- Gear cover and mount of a servo, 10,000 a year. Datum: centre of its lower rim, z up, x toward the output.
- Below: case 40.7 x 20.4 mm, top at z -0.6, with a 0.8 mm sealing cord on it; plate 38.4 x 18 mm, R1.6, up to z 1.8, which locates the cover and takes 3.43 N m. M2 screws at x ±17.6, y ±7.4 reach z 6.4.
- Output, x 10.2: wheel 17.6 mm across up to z 9.1; bearing 10 mm across, z 12.4 to 14.9, 360 N; above it a 1.2 mm seal ring on the 6 mm shaft. The arm needs the shaft free above z 16.6.
- A 2 mm pin on that wheel, radius 6.6, top z 11.9, must stop 95 degrees each side of +x: 520 N.
- Long pin's bush, x -1.2: 5 mm across, z 11.4 to 15, 370 N; wheel below it 15.8 mm across, up to z 11.9 at its rim, its middle 10.7 mm dished to z 11.2.
- Short pin's bush, x -10.5: 3 mm across, z 12.6 to 14.5, 145 N; wheel below it 15.7 mm across, z 2.3 to 3.5.
- Chassis: 4.5 mm open holes on 49.5 x 10 mm; servo's base at z -23.3, bay 30 deep.
- Mud.

The shape is a closed box with ears, lugs and bosses, so it is moulded in PA6-GF30. The gears' alignment depends on its seats, so skirt, wheel room, bearing seat, seal bore and bush seats are milled afterwards in one holding.

The skirt fits the plate with 0.01 mm a side. It aligns the shafts and carries the reaction torque, and the screws only clamp. They enter four corner posts, drilled 1.6 mm and tapped M2 for 5.4 mm.

An 18 mm room clears the output wheel by 0.2 mm and leaves 1.2 mm of side wall. The roof is cored to 1.5 mm. An 8.6 mm boss with a cross rib backs the long pin's bush, where 370 N arrives, and a spine ties both pin bosses to the bearing's seat.

Two lugs, hollowed to the pin's radius, make the stops. The seal's bore is 8.1 mm, which squeezes the ring by 12 %. The ears are 2.5 mm thick, each with a rib, and their underside lies 26.7 mm above the servo's base.

The model, in FreeCAD:

```python
"""Top cover. With stock on the diameter, it is the moulding before its skirt and seats are milled and its posts are tapped."""

import math
import FreeCAD as App
import Part
from FreeCAD import Vector

LENGTH, WIDTH, CORNER_R = 40.7, 20.4, 0.8
SCREW_X, SCREW_Y = 17.6, 7.4
CORNERS = [(sx * SCREW_X, sy * SCREW_Y) for sx in (-1, 1) for sy in (-1, 1)]
OUTPUT_X, OUTPUT_CENTRES, PIN_CENTRES = 10.2, 11.4, 9.3
LONG_PIN_X = OUTPUT_X - OUTPUT_CENTRES
MOTOR_X = LONG_PIN_X - PIN_CENTRES  # the short pin stands right above the motor
SIDE_DRAFT = 0.5
BREAK = 0.1
BEVEL = 0.2
LEAD_IN = 0.3
PRESS = 0.03
PILOT_PLAY = 0.01
PLAY = 0.1
COVER_H = 5.2
FLOOR_R = 0.5
CASE_H = 17.5
RIM_Z = COVER_H + CASE_H
RECESS_H = 1.4
DECK_Z = RIM_Z - RECESS_H
DECK_R = 1.6
PAD_TOP = 3.8
BUSH_FLOOR = 0.4
END_PLAY = 0.2
BUSH_D = 5
DECK_BUSH_L = 2.4
COVER_BUSH_L = 3.6
BUSH_PROUD = 0.2
SHORT_BUSH_D = 3
SHORT_BUSH_L = 1.9
NOSE_L = 0.5
LONG_PIN_Z = DECK_Z + BUSH_FLOOR
FIRST_Z = LONG_PIN_Z + DECK_BUSH_L
FIRST_PINION_L = 3.2
SECOND_Z = 25.6
SECOND_TEETH_L = 4.2
HAT_H = 5.4
HAT_ROOF = 1.5
THRUST_GAP = 0.1
SECOND_STUB_L = HAT_ROOF + THRUST_GAP
SECOND_PINION_Z = SECOND_Z + HAT_H - SECOND_STUB_L
THIRD_PINION_Z = FIRST_Z + FIRST_PINION_L
THIRD_TEETH_L, THIRD_WHEEL_T = 5.6, 2.3
THIRD_Z = THIRD_PINION_Z + THIRD_TEETH_L
DISH_H = 0.7
THIRD_WEB = THIRD_WHEEL_T - DISH_H
OUTPUT_Z = 27.6
HUB_TOP = 8.1
SHAFT_CORD = 1.2
STOP_PIN_R = 6.6
STOP_PIN_D = 2
UPPER_BEARING_D, UPPER_BEARING_WIDTH = 10, 2.5  # MR106
JOURNAL_TOP = HUB_TOP + UPPER_BEARING_WIDTH + SHAFT_CORD
BODY_H, GASKET_GAP = 39.5, 0.6
TOP_Z = RIM_Z + GASKET_GAP
ROOF_H, POST_Z = BODY_H - TOP_Z, DECK_Z + PAD_TOP - TOP_Z
SHOULDER_H, ROOF_R, ROOF_T, ROOF_SLOPE, COLLAR_D, COLLAR_H = 13.9, 7.8, 1.5, 12, 12, 0.3
EAR_Z, EAR_T, EAR_L, EAR_W, EAR_R = 3.4, 2.5, 54.4, 19, 1.5
EAR_HOLES, EAR_HOLE_D, EAR_SLOT_W = (49.5, 10), 4.5, 2.6  # the standard servo's mounting pattern
RIB_L, RIB_W, RIB_H, RIB_SLOPE = 5, 1.2, 1.6, 30
SKIRT_R = DECK_R + PILOT_PLAY  # skirt and plate are milled with their seats: this fit aligns them and carries the torque
BAY_R, BAY_X, WHEEL_ROOM_D, POST_THREAD_L, POST_DRILL_D, POST_DRILL_L = 9, -9.8, 18, 5.4, 1.6, 6.2
LONG_BOSS_D, SHORT_BOSS_D, SPINE_W, BRIDGE_W, CORING_R = 8.6, 6, 1.4, 5.6, 6.2
CEILING = SECOND_PINION_Z + SECOND_STUB_L + SECOND_TEETH_L + END_PLAY + NOSE_L - TOP_Z
COVER_BUSH_Z = THIRD_Z + THIRD_WEB + END_PLAY - TOP_Z
BUSH_SEATS = [(LONG_PIN_X, BUSH_D - PRESS, COVER_BUSH_Z + COVER_BUSH_L), (MOTOR_X, SHORT_BUSH_D - PRESS, CEILING + SHORT_BUSH_L)]
COVER_SEAT_D, COVER_SEAT_TOP = UPPER_BEARING_D + PILOT_PLAY, OUTPUT_Z + HUB_TOP + UPPER_BEARING_WIDTH + END_PLAY / 2 - TOP_Z
SEAL_BORE_D, SEAL_MOUTH_D, SEAL_LEAD_ANGLE, SHAFT_HOLE_D = 8.1, 8.5, 30, 6.3
SEAL_BORE_TOP = OUTPUT_Z + JOURNAL_TOP - TOP_Z
STOP_ANGLE, LUG_X, LUG_L, LUG_Y, LUG_Z = 95, 5.2, 3.8, 5.3, 9.6
CASE_SCREW_D = 2  # M2


def polar(radius, angle):
    return radius * math.cos(math.radians(angle)), radius * math.sin(math.radians(angle))


def arc(x, y, z, radius, start, end):
    circle = Part.Circle(Vector(x, y, z), Vector(0, 0, 1), radius)
    return Part.Arc(circle, math.radians(start), math.radians(end)).toShape()


def rounded_rectangle(length, width, radius, z=0):
    x, y = length / 2 - radius, width / 2 - radius
    centres = [(x, y), (-x, y), (-x, -y), (x, -y)]
    edges = []
    for i, (cx, cy) in enumerate(centres):
        nx, ny = centres[(i + 1) % 4]
        dx, dy = polar(radius, 90 * (i + 1))
        edges.append(arc(cx, cy, z, radius, 90 * i, 90 * (i + 1)))
        edges.append(Part.makeLine(Vector(cx + dx, cy + dy, z), Vector(nx + dx, ny + dy, z)))
    return Part.Wire(edges)


def girth(inset, z):
    return rounded_rectangle(LENGTH - 2 * inset, WIDTH - 2 * inset, CORNER_R - inset, z)


def rim(radius, z=0):
    """The outline that runs round the four case screws at that distance."""
    return rounded_rectangle(2 * (SCREW_X + radius), 2 * (SCREW_Y + radius), radius, z)


def train_slot(from_x, radius, z):
    """The outline that runs at that distance round the centre line, from there to the output."""
    return Part.Wire([
        Part.makeLine(Vector(from_x, -radius, z), Vector(OUTPUT_X, -radius, z)),
        arc(OUTPUT_X, 0, z, radius, -90, 90),
        Part.makeLine(Vector(OUTPUT_X, radius, z), Vector(from_x, radius, z)),
        arc(from_x, 0, z, radius, 90, 270),
    ])


def prism(outline, height):
    return Part.Face(outline).extrude(Vector(0, 0, height))


def loft(bottom, top):
    return Part.makeLoft([bottom, top], True, True)


def inset(height, angle):
    return height * math.tan(math.radians(angle))


stock = 0

skirt_r, room_r, seat_r, seal_r = SKIRT_R - stock / 2, (WHEEL_ROOM_D - stock) / 2, (COVER_SEAT_D - stock) / 2, (SEAL_BORE_D - stock) / 2
lead_in, seal_lead = LEAD_IN + stock / 2, (SEAL_MOUTH_D / 2 - seal_r) / math.tan(math.radians(SEAL_LEAD_ANGLE))

lower = loft(girth(inset(EAR_Z, SIDE_DRAFT), 0), girth(0, EAR_Z))
upper = loft(girth(0, EAR_Z), girth(inset(SHOULDER_H - EAR_Z, SIDE_DRAFT), SHOULDER_H))
cover = lower.fuse(upper).removeSplitter()
cover = cover.makeChamfer(LEAD_IN, [e for e in cover.Edges if e.CenterOfMass.z > SHOULDER_H - 0.001])
roof = loft(
    train_slot(MOTOR_X, ROOF_R, SHOULDER_H),
    train_slot(MOTOR_X, ROOF_R - inset(ROOF_H - SHOULDER_H, ROOF_SLOPE), ROOF_H),
)
roof = roof.makeFillet(FLOOR_R, [e for e in roof.Edges if e.CenterOfMass.z > ROOF_H - 0.001])
cover = cover.fuse(roof).removeSplitter()
collar = Part.makeCone(COLLAR_D / 2, COLLAR_D / 2 - COLLAR_H, COLLAR_H, Vector(OUTPUT_X, 0, ROOF_H))
cover = cover.fuse(collar).removeSplitter()

# Two ears with open holes, each with a rib
ears = prism(rounded_rectangle(EAR_L, EAR_W, EAR_R, EAR_Z), EAR_T)
for sx in (-1, 1):
    for sy in (-1, 1):
        y = sy * EAR_HOLES[1] / 2
        ears = ears.cut(Part.makeCylinder(EAR_HOLE_D / 2, EAR_T, Vector(sx * EAR_HOLES[0] / 2, y, EAR_Z)))
        ears = ears.cut(Part.makeBox(EAR_HOLE_D, EAR_SLOT_W, EAR_T, Vector(sx * EAR_L / 2 - EAR_HOLE_D / 2, y - EAR_SLOT_W / 2, EAR_Z)))
cover = cover.fuse(ears).removeSplitter()
rib_x, rib_z = LENGTH / 2 + RIB_L, EAR_Z + EAR_T
rib_top_x = rib_x - RIB_H / math.tan(math.radians(RIB_SLOPE))
rib = Part.Face(Part.makePolygon([
    Vector(-rib_x, -RIB_W / 2, rib_z),
    Vector(rib_x, -RIB_W / 2, rib_z),
    Vector(rib_top_x, -RIB_W / 2, rib_z + RIB_H),
    Vector(-rib_top_x, -RIB_W / 2, rib_z + RIB_H),
    Vector(-rib_x, -RIB_W / 2, rib_z),
])).extrude(Vector(0, RIB_W, 0))
cover = cover.fuse(rib).removeSplitter()

# Skirt that fits the plate, and the gear bay, which leaves four corner posts
cover = cover.cut(prism(rim(skirt_r), POST_Z))
cover = cover.cut(loft(rim(SKIRT_R + BEVEL), rim(skirt_r, BEVEL + stock / 2)))
cover = cover.cut(loft(train_slot(BAY_X, BAY_R, 0), train_slot(BAY_X, BAY_R - inset(CEILING, SIDE_DRAFT), CEILING)))

# Room for the output wheel, straight and true to the bearing's seat, with a lead-in on the two posts beside it
cover = cover.cut(Part.makeCylinder(room_r, LUG_Z - POST_Z, Vector(OUTPUT_X, 0, POST_Z)))
room_lead = Part.makeCone(WHEEL_ROOM_D / 2 + BEVEL, room_r, BEVEL + stock / 2, Vector(OUTPUT_X, 0, POST_Z))
cover = cover.cut(room_lead.common(prism(rim(SKIRT_R - BEVEL), LUG_Z)))

# The roof is cored out round two pin bosses; a spine ties them to the bearing's seat, and a cross rib takes the long pin's load
coring_h = ROOF_H - ROOF_T - CEILING
coring = prism(train_slot(MOTOR_X, CORING_R, CEILING), coring_h)
seat_w = 2 * CORING_R + SPINE_W
for kept in (
    Part.makeBox(seat_w, WIDTH, coring_h, Vector(OUTPUT_X - seat_w / 2, -WIDTH / 2, CEILING)),
    Part.makeBox(OUTPUT_CENTRES, BRIDGE_W, coring_h, Vector(LONG_PIN_X, -BRIDGE_W / 2, CEILING)),
    Part.makeCylinder(LONG_BOSS_D / 2, coring_h, Vector(LONG_PIN_X, 0, CEILING)),
    Part.makeBox(SPINE_W, WIDTH, coring_h, Vector(LONG_PIN_X - SPINE_W / 2, -WIDTH / 2, CEILING)),
    Part.makeBox(PIN_CENTRES, SPINE_W, coring_h, Vector(MOTOR_X, -SPINE_W / 2, CEILING)),
    Part.makeCylinder(SHORT_BOSS_D / 2, coring_h, Vector(MOTOR_X, 0, CEILING)),
):
    coring = coring.cut(kept)
coring = coring.removeSplitter()
coring = coring.makeFillet(FLOOR_R, [
    e for e in coring.Edges
    if abs(e.CenterOfMass.z - CEILING - coring_h / 2) < 0.01 and e.CenterOfMass.x > MOTOR_X + PLAY
])
cover = cover.cut(coring)
boss_h = CEILING - COVER_BUSH_Z - BUSH_PROUD
boss = Part.makeCylinder(LONG_BOSS_D / 2 - BREAK, boss_h, Vector(LONG_PIN_X, 0, CEILING - boss_h))
cover = cover.fuse(boss).removeSplitter()

# Two lugs, each with a seat for the stop pin
lug_w = BAY_R + FLOOR_R - LUG_Y
lug = prism(rounded_rectangle(LUG_L, lug_w, LEAD_IN, LUG_Z), CEILING - LUG_Z)
lug = lug.translated(Vector(LUG_X + LUG_L / 2, LUG_Y + lug_w / 2, 0))
pin_x, pin_y = polar(STOP_PIN_R, STOP_ANGLE)
lug = lug.cut(Part.makeCylinder(STOP_PIN_D / 2, CEILING - LUG_Z, Vector(OUTPUT_X + pin_x, pin_y, LUG_Z)))
cover = cover.fuse([lug, lug.mirror(Vector(0, 0, 0), Vector(0, 1, 0))]).removeSplitter()

# Bearing's seat and seal's bore, each with its lead-in, and the shaft's hole
cover = cover.cut(Part.makeCone(seat_r + lead_in, seat_r, lead_in, Vector(OUTPUT_X, 0, CEILING)))
for radius, top in ((seat_r, COVER_SEAT_TOP), (seal_r, SEAL_BORE_TOP), (SHAFT_HOLE_D / 2, ROOF_H + COLLAR_H)):
    cover = cover.cut(Part.makeCylinder(radius, top - CEILING, Vector(OUTPUT_X, 0, CEILING)))
cover = cover.cut(Part.makeCone(SEAL_MOUTH_D / 2, seal_r, seal_lead, Vector(OUTPUT_X, 0, COVER_SEAT_TOP)))
for x, seat_d, floor in BUSH_SEATS:
    cover = cover.cut(Part.makeCylinder((seat_d - stock) / 2, COVER_BUSH_L, Vector(x, 0, floor - COVER_BUSH_L)))
if not stock:
    for x, y in CORNERS:
        cover = cover.cut(Part.makeCylinder(CASE_SCREW_D / 2, POST_THREAD_L, Vector(x, y, POST_Z)))
        cover = cover.cut(Part.makeCylinder(POST_DRILL_D / 2, POST_DRILL_L, Vector(x, y, POST_Z)))

result = cover.removeSplitter()
Part.show(result)
```
